This part is the lower bearing of the star-shaped carrier that turns the sample racks in an autosampler.

Heights are from the compartment floor. The carrier's hub ends in a flat ring at height 3 mm, 17 outside and 11.7 inside. Its bore narrows to 11.5 at height 14. The hub is moulded in glass-filled polypropylene. Beyond it, the carrier's arms sweep round at height 10.

Under the floor, which is 2.5 mm of plastic, lies a 1.5 mm steel bridge; both have a 4.5 hole on the axis. The bridge must take the weight, up to 2 kg.

The carrier turns at 45°/s in short moves. Solvent and cleaning water may get in, and nobody will grease it. Quantity: 2,000 a year.

Slow, light, wet and without grease: acetal runs well here, and it turns easily from rod.

The pad needs a thrust face and a pivot. The face is the top of a disc 30 across and 3 high, which puts the carrier at its height and stays well under the arms. The hub's ring has an area of 119 mm², so 20 N presses with only 0.17 MPa on average. The disc is wider than the hub to spread the clamping force on the plastic floor.

The pivot is a spigot 11.3 across that reaches height 14. The hub's bore narrows upward, so it fits closest at the top, with about 0.2 of play, and cannot jam lower down. A chamfer above that leads the hub on.

An M4 thread, 11 deep from below, takes a screw through bridge and floor. It clamps the pad over the steel, and no screw head shows where liquid stands.

The model, in CadQuery:

```python
"""Bearing pad. The carrier rides on its face, and runs on its spigot."""

import cadquery as cq

LINER_FLOOR = 186
PAD_TOP = 189


def turned(profile):
    """A profile of (diameter, z), revolved about z."""
    return (
        cq.Workplane("XZ")
        .polyline([(d / 2, z) for d, z in profile])
        .close()
        .revolve(360, (0, 0), (0, 1))
    )


height = PAD_TOP - LINER_FLOOR
pad = turned([(4, 0), (30, 0), (30, height - 0.5), (29, height), (11.3, height), (11.3, height + 11), (10, height + 12), (0, height + 12), (0, 11), (4, 11)])

result = pad
```
